Left end of a travelling bridge in a claw machine; 100 a year. Datum: this part's inner face, midway between two bridge rods and level with them. y is back, z up, x outward.

- Rods: M6 screws at y ±41.3.
- Drive shaft: 12 mm bush at y 88, z -5. Idle wheel stud: M5 at y -70, z -5.
- Gearmotor inside: shaft 33 above the drive shaft, 12 mm boss, three M3 on a 31 circle centred 7 higher.
- Rail: 12 mm square, centred at x 40.7, underside at z -33. The bridge must not lift off. Buffers under the rail must be met at y -66 and 114.
- Two microswitches, M2 holes 9.5 apart, about y -70 and 119, z 100, settable 1 mm in height.
- 2.9 mm tapping screws: y 23 and 37, z 88; y -20, z 90 and 101.
- M2: y -35 and 45, z 70. Striker, M4: y 59, z 99.

Each wheel carries up to 30 N. Walls are at y -96 and 145.

Everything at this end hangs on one face, so a single folded plate keeps shaft, motor and wheel in line: 2 mm DC01, laser-cut, bent once and zinc plated.

The face runs from y -92 to 130, inside both walls, and up to z 108 for the switches. The bush hole is reamed to 12 mm, since it sets the shaft's line. The motor's boss hole is 12.3 mm, 33 mm above it, which fixes the gears' centre distance.

The lower edge folds outward under the rail and reaches its far side, 46.7 mm out. Its top lies 1.5 mm below the rail, so it runs free but stops the bridge lifting. The flange is 180 mm long, from y -66 to 114, so its two ends are also what meets the buffers. The fold stiffens the plate just below the wheels, whose 30 N acts about 41 mm out.

The switches sit in upright slots with 2 mm of travel. Tapping screws get 2.3 mm holes, and two M2 threads are cut in the plate.

CAD program (build123d, mm):

```python
"""Left end plate. The origin is the brief's datum, but x runs inward here: the plate and its flange lie at negative x."""

import math
from build123d import *

X, Y, Z = Vector(1, 0, 0), Vector(0, 1, 0), Vector(0, 0, 1)
SIDES = (-1, 1)  # left and right, or front and rear
CLEAR = {2: 2.4, 3: 3.4, 4: 4.5, 5: 5.5, 6: 6.6, 8: 9, 2.9: 3.4, 3.5: 4, 4.2: 4.8}  # clearance hole for each screw
PILOT = {2.2: 1.7, 2.9: 2.3, 3.5: 2.7, 4.2: 3.3}  # core hole for each tapping screw
PLAY = 0.2  # end play of what turns
TUBE = 25
DEPTH = 703
REAR_POST = 50  # deep enough for a cable duct behind the mirror
BACK = DEPTH - REAR_POST
LINTEL_Z = 1570
BEAM_Z = 1587
SHEET, THIN, LIGHT = 1.0, 0.8, 0.6  # gauges
DOOR_T = 20
PANEL_Y = 4  # the lower door's sheet lies this far back
CONSOLE_AT = (44, PANEL_Y, 741)
CONSOLE_H = 155
FREEZER_X = (-255, 425)
LID_AXIS = (620, 841)
LID_OPEN = 90
LID_OVER = 5
LID_X = (FREEZER_X[0] - LID_OVER, FREEZER_X[1] + LID_OVER)
ARM_T = 5
TAIL_ANGLE = 48
TAIL_W = 10
TAIL_SWITCH = 34
BRACKET_T = 3
LID_FLOAT = 1
LID_PINION_W = 6
LIMITER_FLANGE = 9
TRAY_Y = 600
MAINS_STRIP_AT = (130, 440)
LIGHT_STRIP_AT = (130, 560)
STRIP_SCREWS = 80
BUSH_BORE, BUSH_D, BUSH_L, BUSH_FLANGE, BUSH_FLANGE_T = BUSH = 8, 12, 8, 16, 2  # sintered bush 8 x 12 x 8, sold 0.04 over its reamed seat and drawn to size
SPUR_OFF = 7
SPUR_RING = 31
SPUR_BOSS = (12, 6)
SWITCH, SWITCH_HOLES, SWITCH_HINGE = (19.8, 10.2, 6.4), 9.5, (-8.6, 7.6)  # subminiature lever switch 20 x 10
SWITCH_PRESSED = 8.7
SWITCH_SET = 1  # each switch is set in slots, this far either way
ROLLER_AT = (14.5, 3.3)
ROLLER_D = 4.8
ROLLER_DWELL = 2.5
STRIKER_D = 12
STRIKER_LEFT = 32  # from a roller to its striker's foot, with the buffers touching
PARK = (-374, 502)
Y_ENDS = (122, 508)  # parked, the bridge has run out on its rear switch
PLATE_T = 2
RAIL = 12
RAIL_SPACER = 12
ROD_Z = 1632
RAIL_TOP = BEAM_Z + RAIL_SPACER + RAIL
WHEEL_D = 32
WHEEL_FLANGE = 3
WHEEL_GROOVE = 13
WHEEL_HUB = 9
WHEEL_MID = WHEEL_HUB + WHEEL_FLANGE + WHEEL_GROOVE / 2
MODULE = 1
PINION_TEETH = 24
COG_TEETH = 42
CENTRES = MODULE * (PINION_TEETH + COG_TEETH) / 2
COG_W = 10
COG_HUB = 8
COG_L = COG_W + COG_HUB
CAR_HALF, CAR_IN, ROD_BUFFER = 64, 62, (30, 4)  # half length; the plates' inner faces
END_X = -PARK[0] + CAR_HALF + ROD_BUFFER[1]
END_Y, END_TOP = (-92, 130), 108
DRIVE_Y, IDLE_Y, Y_AXLE_Z = 88, -70, RAIL_TOP + WHEEL_D / 2 - ROD_Z
Y_COG_X = END_X + PLATE_T + BUSH_FLANGE_T + PLAY
Y_WHEEL_X = Y_COG_X + COG_L
RAIL_X = Y_WHEEL_X + WHEEL_MID
KEEPER_Y = (-66, 114)
KEEPER_GAP = 1.5
KEEPER_Z = RAIL_TOP - RAIL - KEEPER_GAP - PLATE_T - ROD_Z
Y_SWITCH_Z = 100
CABLE_TRAY_Y = (15, 45)
CABLE_TRAY_Z = 100
X_WHEEL_Y = CAR_IN - BUSH_FLANGE_T - PLAY
ROD_Y = X_WHEEL_Y - WHEEL_MID
CAR_FLOOR_T = 1.5
CHAIN_ARM_Y = -20
CHAIN_ARM_SCREW_Z = (90, 101)
PULLEY_Z = 62
PULLEY_PLATE_Y = 6
ARM_W = 10
X_SWITCH_Z, SLACK_SWITCH_X = 79, -37
GUIDE_BRACKET = (-10, -54)
CONSOLE_STRIP_AT = (140, -60)
CAR_STRIP_Z = -45
BRIDGE_STRIP_AT = (5, 70)


def facing(at, way, across=None):
    """A place at a point, with its z along way and its x along across."""
    return Plane(at, x_dir=across, z_dir=way).location


def within(place, spots):
    """The spots as seen from the piece that stands at place."""
    return [place.inverse() * spot for spot in spots]


def polar(radius, degrees):
    return Vector(radius * math.cos(math.radians(degrees)), radius * math.sin(math.radians(degrees)))


def rounded_line(points, closed=False):
    """Lines through (a, b) points, with an arc at each point that has a radius as its third value."""
    spots, runs = [Vector(*p[:2]) for p in points], []
    for k, (spot, point) in enumerate(zip(spots, points)):
        if len(point) < 3:
            runs.append([spot])
            continue
        back, on = (spots[k - 1] - spot).normalized(), (spots[(k + 1) % len(spots)] - spot).normalized()
        half = math.radians(back.get_angle(on)) / 2
        reach, sag = point[2] / math.tan(half), point[2] / math.sin(half) - point[2]
        runs.append([spot + back * reach, spot + (back + on).normalized() * sag, spot + on * reach])
    edges = []
    for k, run in enumerate(runs):
        if len(run) == 3:
            edges.append(Edge.make_three_point_arc(*run))
        following = runs[(k + 1) % len(runs)][0]
        if (closed or k + 1 < len(runs)) and (following - run[-1]).length > 1e-6:
            edges.append(Edge.make_line(run[-1], following))
    return edges


def outline(points, plane=Plane.XY):
    """A sketch inside the points."""
    with BuildSketch(plane) as sketch:
        make_face(rounded_line(points, closed=True))
    return sketch.sketch


def rectangle(across, up, radius=None):
    """The corners of a rectangle from two ranges."""
    return [(a, b, radius) if radius else (a, b) for a, b in ((across[0], up[0]), (across[1], up[0]), (across[1], up[1]), (across[0], up[1]))]


def shifted(points, distance, closed=True):
    """The line that runs at a distance to the left of the points: inside, where they go anticlockwise."""
    spots, out = [Vector(*p[:2]) for p in points], []
    for k, spot in enumerate(spots):
        before = (spot - spots[k - 1]).normalized() if closed or k else None
        after = (spots[(k + 1) % len(spots)] - spot).normalized() if closed or k + 1 < len(spots) else before
        before = before or after
        moved = spot + (Z.cross(before) + Z.cross(after)) * (distance / (1 + before.dot(after)))
        out.append((moved.X, moved.Y, *(radius - math.copysign(1, before.cross(after).Z) * distance for radius in points[k][2:])))
    return out


def bent(points, thickness, plane=Plane.XY):
    """The section of a sheet that lies to the left of the points. Bends have an inside radius of one thickness, unless a point gives its own."""
    line = list(points)
    for k in range(1, len(line) - 1):
        if len(line[k]) == 2:
            a, b, c = (Vector(*p[:2]) for p in line[k - 1:k + 2])
            line[k] = (*line[k], 2 * thickness if (b - a).cross(c - b).Z > 0 else thickness)
    return outline(line + shifted(line, thickness, closed=False)[::-1], plane)


def middle(ends):
    return (ends[0] + ends[1]) / 2


def length(ends):
    return ends[1] - ends[0]


LID_GAP = LIMITER_FLANGE + (LID_PINION_W - ARM_T) / 2  # from the left bracket to the sector
BRACKET_X = (LID_X[0] - ARM_T - LID_GAP, LID_X[1] + ARM_T + LID_FLOAT + BUSH_FLANGE_T)  # the lid brackets' inner faces
CONSOLE = Pos(CONSOLE_AT)


def behind(radius, degrees):
    """From the lid's axis, turned down from straight back."""
    return Vector(0, *tuple(polar(radius, -degrees))[:2])


SPUR_SCREWS = [polar(SPUR_RING / 2, angle) - Y * SPUR_OFF for angle in (30, 150, 270)]


def on_tray(at):
    return facing((at[0], TRAY_Y + SHEET, at[1]), Y, -X)


BRIDGE = Pos(0, PARK[1], ROD_Z)
CARRIAGE = Pos(*PARK, ROD_Z)
ROD_SCREWS = [facing((side * (END_X + PLATE_T), y * ROD_Y, 0), X * side) for side in SIDES for y in SIDES]
STUD_SCREWS = [facing((side * END_X, IDLE_Y, Y_AXLE_Z), X * -side) for side in SIDES]
CABLE_TRAY_SCREWS = [facing((side * (END_X - THIN), middle(CABLE_TRAY_Y) + y * 7, CABLE_TRAY_Z - 12), X * -side) for side in SIDES for y in SIDES]
Y_MOTOR = facing((-END_X, DRIVE_Y, Y_AXLE_Z + CENTRES), -X, Y)
TERMINAL_STRIPS = [on_tray(MAINS_STRIP_AT), on_tray(LIGHT_STRIP_AT), BRIDGE * facing((-END_X - PLATE_T, *BRIDGE_STRIP_AT), -X, Y),
    CARRIAGE * facing((0, CAR_IN, CAR_STRIP_Z), -Y, X),
                   CONSOLE * Pos(*CONSOLE_STRIP_AT, SHEET - CONSOLE_H)]
TERMINAL_SCREWS = [strip * Pos(side * STRIP_SCREWS / 2, 0, 6.4) for strip in TERMINAL_STRIPS for side in SIDES]
SHEET_SCREWS, PLATE_SCREWS, TERMINAL_NUTS = TERMINAL_SCREWS[:4], TERMINAL_SCREWS[4:8], TERMINAL_SCREWS[8:]  # tapping screws in the tray, M2 in the gantry's plates, nuts in the console
PLATE_SCREWS += [place * facing((0, 0, -6.4 - SHEET), -Z) for place in TERMINAL_NUTS]
CHAIN_ARM_SCREWS = [facing((PLATE_T - END_X, CHAIN_ARM_Y, z), X) for z in CHAIN_ARM_SCREW_Z]


def switch_place(at, out, press):
    """A switch that lies on a plate whose face looks out, with its lever toward press."""
    return facing(at, out, press.cross(out))


def lid_switch(angle, side):
    across = behind(1, angle + 90) * side
    return switch_place(Vector(BRACKET_X[1], *LID_AXIS) + behind(TAIL_SWITCH, angle) + across * (TAIL_W / 2 + SWITCH_PRESSED), -X, -across)


DOOR_LUG_X = -460
ROLLER = Vector(*SWITCH_HINGE) + Vector(*ROLLER_AT).rotate(Axis.Z, ROLLER_DWELL)  # on its striker, from the middle of the switch's holes
STRIKER_RISE, SWITCH_BACK = ROLLER.Y + (ROLLER_D + STRIKER_D) / 2, STRIKER_LEFT - ROLLER.X
STRIKERS = [facing((-END_X - PLATE_T - SWITCH[2] / 2, y, ROD_Z + Y_SWITCH_Z + STRIKER_RISE), Y * -side) for side, y in zip(SIDES, (TUBE + LIGHT, BACK))]
STRIKERS += [BRIDGE * facing((side * END_X, CAR_IN - SWITCH[2] / 2, X_SWITCH_Z + STRIKER_RISE), X * -side) for side in SIDES]
SWITCHES = {  # place, the body that carries it, what presses it, and whether it is pressed as drawn
    "front": (BRIDGE * switch_place((-END_X - PLATE_T, TUBE + LIGHT - Y_ENDS[0] + SWITCH_BACK, Y_SWITCH_Z), -X, Z), "bridge", "Striker-1", False),
    "rear": (BRIDGE * switch_place((-END_X - PLATE_T, BACK - Y_ENDS[1] - SWITCH_BACK, Y_SWITCH_Z), -X, Z), "bridge", "Striker-2", True),
    "home": (CARRIAGE * switch_place((-END_X - PARK[0] + SWITCH_BACK, CAR_IN, X_SWITCH_Z), -Y, Z), "carriage", "Striker-3", True),
    "far": (CARRIAGE * switch_place((END_X + PARK[0] - SWITCH_BACK, CAR_IN, X_SWITCH_Z), -Y, Z), "carriage", "Striker-4", False),
    "top": (CARRIAGE * switch_place((GUIDE_BRACKET[0], 0, GUIDE_BRACKET[1] - SWITCH_PRESSED), -X, Z), "carriage", "Guide tube-1", False),
    "slack": (CARRIAGE * switch_place((SLACK_SWITCH_X, PULLEY_PLATE_Y, PULLEY_Z + ARM_W / 2 + SWITCH_PRESSED), -Y, -Z), "carriage", "Slack arm-1", True),
    "shut": (lid_switch(TAIL_ANGLE, -1), "cabinet", "Lid arm-1", True),
    "open": (lid_switch(TAIL_ANGLE + LID_OPEN, 1), "cabinet", "Lid arm-1", False),
    "door": (switch_place((DOOR_LUG_X, DOOR_T + SWITCH_PRESSED, LINTEL_Z - 47), X, -Y), "cabinet", "Upper lock stile-1", True),
}
SWITCH_SCREWS = {name: [place * Pos(side * SWITCH_HOLES / 2, 0, SWITCH[2]) for side in SIDES] for name, (place, *_) in SWITCHES.items()}
SWITCH_WALL = {"top": CAR_FLOOR_T, "shut": BRACKET_T, "open": BRACKET_T}  # the others lie on plates
SWITCH_NUTS = {name: [place * facing((0, 0, -SWITCH[2] - SWITCH_WALL.get(name, PLATE_T)), -Z) for place in places] for name, places in SWITCH_SCREWS.items()}


def switch_slots(place, *names):
    """The slots in which these switches are set, as seen from the piece that stands at place."""
    with BuildPart() as slots:
        with BuildSketch(*[Plane(spot) for name in names for spot in within(place, SWITCH_NUTS[name])]):
            SlotCenterToCenter(2 * SWITCH_SET, CLEAR[2], rotation=90)
        extrude(amount=-BRACKET_T)
    return slots.part


side = -1

place = Pos(side * END_X, 0, 0)
half = (side + 1) // 2
edge = rectangle(END_Y, (KEEPER_Z + 2 * PLATE_T, END_TOP), 4)
with BuildPart() as plate:
    extrude(outline(edge, Plane.YZ), side * PLATE_T)
    keeper = [(0, KEEPER_Z + 10), (0, KEEPER_Z), (side * (RAIL_X + RAIL / 2 - END_X), KEEPER_Z)]
    extrude(bent(keeper[::side], PLATE_T, Plane.XZ.offset(-KEEPER_Y[1])), length(KEEPER_Y))
    holes = [(BUSH_D, [facing((side * END_X, DRIVE_Y, Y_AXLE_Z), X)]), (CLEAR[6], ROD_SCREWS[2 * half:2 * half + 2]), (CLEAR[5], [STUD_SCREWS[half]]),
        (PILOT[2.9], CABLE_TRAY_SCREWS[2 * half:2 * half + 2]), (CLEAR[4], within(BRIDGE, [STRIKERS[2 + half]]))]
    if side < 0:
        holes += [(SPUR_BOSS[0] + 0.3, [Y_MOTOR]), (CLEAR[3], [Y_MOTOR * Pos(at) for at in SPUR_SCREWS]), (2, within(BRIDGE, PLATE_SCREWS[:2])),
            (PILOT[2.9], CHAIN_ARM_SCREWS)]
        add(switch_slots(BRIDGE * place, "front", "rear"), mode=Mode.SUBTRACT)
    for diameter, spots in holes:
        with Locations(*within(place, spots)):
            Hole(diameter / 2, 10)

result = plate.part
```
